Design the holder for a quadcopter's plug-in battery. Origin at the craft's centre on the ground, z up, nose to -y.

It hangs from four posts, 3.2 mm across at the foot, cored for 1.4 mm screws. Their ends are at z 13, on the x and y axes 18.03 mm out. The cell is 62 x 18 x 7 mm, 12.7 g, in a soft pouch. It lies lengthwise, top face at z 7.6, and slides out backward. Two silicone rings, 12.5 mm inside and 3 mm wide, hold it.

Propellers sweep 40 mm circles about (±26.9, ±26.9), down to z 9.5 at their hubs. Motor plugs at (±11.7, ±5.3) must pull out downward. With the cell out, a USB plug 10.6 x 8.5 mm must reach the board above at y -6.5, and a finger tip or tool the button at y 5.9. The power socket, 6 x 4.6 x 7 mm, mounts at the tail, mouth to the rear, clear of the cell's path. The frame's bridges pass over nose and tail from z 12.8 up; they are hollow underneath, 8.3 mm wide at the narrowest.

In a nose-first crash the cell pushes forward with 32 N. Quantity: 50,000 yearly.

With this many features at 50,000 a year, moulding is the obvious route, and PP gives clips that flex. The plate is 1.5 mm thick. Cups rise 3.9 mm from it to the posts and sink the screw heads clear of the soft pouch.

The plate is 17.6 mm wide in the middle, which leaves the motor plugs free, and narrows to an 8 mm spine towards nose and tail to stay clear of the propellers. Ribs stiffen the spine and side arms; all but the front one taper. A 12 x 22.4 mm window opens on the USB socket and button.

Grooves at y ±13.4 locate the rings, and lips keep the cell in line. A wall at the nose, 4.5 mm deep, stops it. At 32 N and a 2.5 mm lever its root sees about 29 MPa, close to yield. With a front rib that tapered to 1 mm, the spine behind it would see about 47, over yield, and a full-speed crash could bend it. So the front rib stands 3 mm high right to the nose, and the spine sees about 25. The rib's top, at z 12.1, stays 0.7 mm under the frame's bridge.

The power socket sits on top of the tail. A low wall round it takes the plug's push and pull, and two clips hold it down.

CAD program (build123d, mm):

```python
"""Battery tray. z = 0 is the face that the cell lies against. With the cell out, the window opens on the USB socket and the bind button, and the motors' plugs pull out past the rails."""

import math
from build123d import *

STACK_PATTERN = 25.5  # the standard whoop board mount, turned 45 degrees
POST_R = STACK_PATTERN / math.sqrt(2)
DRAFT = 1
POST_FOOT = 13
HEAD_BORE = 2.9
SCREW_HOLE = 1.6
CELL_L = 62
CELL_W = 18
CELL_H = 7
BAND_T, BAND_GRIP, BAND_W, BAND_Y = 1, 0.4, 3, 13.4
TRAY_T, TRAY_THIN, TRAY_HALF, TRAY_LIP, TRAY_EAR_R, TRAY_SEAT_T = 1.5, 0.9, 8.8, 3, 2.4, 0.9
TRAY_WINDOW = (12, 22.4)  # it clears the largest micro USB overmould, 10.6 x 8.5
NOSE_STOP_H, NOSE_STOP_PLAY = 4.5, 0.1  # the wall that the cell is pushed up to
RIB_H, TRAY_GUSSET = 2.5, 2  # the ribs on the tray's back; the roots of its side arms
NOSE_RIB_H = 3  # the front rib keeps its height right to the nose, where the cell pushes in a crash
CELL_Z = BAND_T - BAND_GRIP
TRAY_Z = CELL_Z + CELL_H
TRAY_SINK = POST_FOOT - TRAY_Z - TRAY_SEAT_T
PH_W = 6
PH_H = 4.6
PH_LENGTH = 7
PH_Y, PH_PLAY = 30.4, 0.1  # the socket is clipped onto the tray's tail, above the cell's way out
CLIP_W, CLIP_BARB, CLIP_H, CLIP_WINDOW, CRADLE_H, CRADLE_LIP = 3, 0.4, 1, 1, 1.4, 0.45
SPINE_HALF = PH_W / 2 + PH_PLAY + TRAY_THIN
BOTTOM = (Align.CENTER, Align.CENTER, Align.MIN)
TOP = (Align.CENTER, Align.CENTER, Align.MAX)


def drafted(height, angle=DRAFT):
    return height * math.tan(math.radians(angle))


def turned(*profile):
    """A round piece from its half section (radius, z)."""
    with BuildPart() as part:
        with BuildSketch(Plane.XZ):
            Polygon(*profile, align=None)
        revolve(axis=Axis.Z)
    return part.part


def clip_windows(height=TRAY_THIN):
    """The openings under the barbs of the power socket's clips."""
    with BuildPart() as part:
        with Locations((0, PH_Y + PH_LENGTH / 2)):
            with GridLocations(PH_W + 2 * PH_PLAY - CLIP_WINDOW, 0, 2, 1):
                Box(CLIP_WINDOW, CLIP_W + 0.4, height, align=BOTTOM)
    return part.solids()


def socket_cradle():
    """A wall runs unbroken round the power socket to two lips beside its mouth, and takes the plug's push and pull; two clips on it keep the socket down."""
    inner, top = PH_W / 2 + PH_PLAY, TRAY_THIN + PH_H + PH_PLAY
    with BuildPart() as part:
        with BuildSketch(Plane.XY.offset(TRAY_THIN)):
            with Locations((0, PH_Y + PH_LENGTH / 2)):
                Rectangle(2 * SPINE_HALF, PH_LENGTH + 2 * (PH_PLAY + TRAY_THIN))
                Rectangle(2 * inner, PH_LENGTH + 2 * PH_PLAY, mode=Mode.SUBTRACT)
                Rectangle(PH_W - 2 * CRADLE_LIP, PH_LENGTH, align=(Align.CENTER, Align.MIN), mode=Mode.SUBTRACT)
        extrude(amount=CRADLE_H)
        with BuildSketch(Plane.XZ.offset(-PH_Y - PH_LENGTH / 2)):
            lean = drafted(top, DRAFT / 2) + 0.01
            Polygon((inner, TRAY_THIN), (SPINE_HALF, TRAY_THIN), (SPINE_HALF - 3 * lean, top + CLIP_H), (inner + 0.1, top + CLIP_H),
                    (PH_W / 2 - CLIP_BARB, top + 0.2), (PH_W / 2 - CLIP_BARB, top), (inner - lean, top), align=None)
            mirror(about=Plane.YZ)
        extrude(amount=CLIP_W / 2, both=True)
    return part.solids()


rail, end, seat = TRAY_HALF, TRAY_EAR_R, BAND_W + 0.4
nose, tail = -CELL_L / 2 - NOSE_STOP_PLAY, PH_Y - PH_PLAY - TRAY_THIN
quarter = [(POST_R, end), (rail + TRAY_GUSSET, end), (rail, end + TRAY_GUSSET), (rail, BAND_Y + seat / 2 + 0.8), (SPINE_HALF, POST_R)]
half = quarter + [(-x, y) for x, y in quarter[::-1]]
with BuildPart() as part:
    with BuildSketch():
        Polygon(*half, *[(-x, -y) for x, y in half], align=None)
        with Locations((0, nose - TRAY_T)):  # the spine runs under the front and rear bridges, clear of the propellers
            Rectangle(2 * SPINE_HALF, tail - nose + TRAY_T, align=(Align.CENTER, Align.MIN))
        with PolarLocations(POST_R, 2):
            Circle(end)
        RectangleRounded(*TRAY_WINDOW, 1.5, mode=Mode.SUBTRACT)
    extrude(amount=TRAY_T)
    with BuildSketch(Plane.YZ):  # the cell's stop
        Polygon((nose, 0), (nose - TRAY_T, 0), (nose - TRAY_T + drafted(NOSE_STOP_H), -NOSE_STOP_H), (nose - drafted(NOSE_STOP_H), -NOSE_STOP_H), align=None)
    extrude(amount=SPINE_HALF - 0.3, both=True)
    with BuildSketch(Plane.YZ):  # ribs stiffen the spine from the end cups outward
        for root, tip, root_h, tip_h in ((-POST_R, nose - TRAY_T, NOSE_RIB_H, NOSE_RIB_H), (POST_R, tail, RIB_H, 0.4 * RIB_H)):
            Polygon((root, TRAY_T), (tip, TRAY_T), (tip, TRAY_T + tip_h), (root, TRAY_T + root_h), align=None)
    extrude(amount=TRAY_THIN / 2, both=True)
    with BuildSketch(Plane.XZ):  # and the side arms from their cups inward
        for root, tip in ((-POST_R, -TRAY_WINDOW[0] / 2), (POST_R, TRAY_WINDOW[0] / 2)):
            Polygon((root, TRAY_T), (tip, TRAY_T), (tip, TRAY_T + 0.4 * RIB_H), (root, TRAY_T + RIB_H), align=None)
    extrude(amount=TRAY_THIN / 2, both=True)
    with Locations((0, tail)):
        Box(2 * SPINE_HALF, PH_LENGTH + 2 * (PH_PLAY + TRAY_THIN), TRAY_THIN, align=(Align.CENTER, Align.MIN, Align.MIN))
    add(socket_cradle())
    add(clip_windows(), mode=Mode.SUBTRACT)
    with GridLocations(CELL_W + TRAY_THIN + 0.2, 0, 2, 1):  # lips keep the cell in line
        Box(TRAY_THIN, 2 * end, TRAY_LIP, align=TOP)
    with Locations(*[(0, side * BAND_Y, TRAY_THIN) for side in (-1, 1)]):  # the bands' grooves
        Box(CELL_W, seat, TRAY_T, align=BOTTOM, mode=Mode.SUBTRACT)
    with PolarLocations(POST_R, 4):  # cups hold the cell well under the propellers, and sink the screws' heads clear of its pouch
        add(turned((0, TRAY_T), (end - 0.05, TRAY_T), (end - 0.12, POST_FOOT - TRAY_Z), (0, POST_FOOT - TRAY_Z)))
        Cone(HEAD_BORE / 2 + drafted(TRAY_SINK), HEAD_BORE / 2, TRAY_SINK, align=BOTTOM, mode=Mode.SUBTRACT)
        Cylinder(SCREW_HOLE / 2, POST_FOOT - TRAY_Z, align=BOTTOM, mode=Mode.SUBTRACT)

result = part.part
```
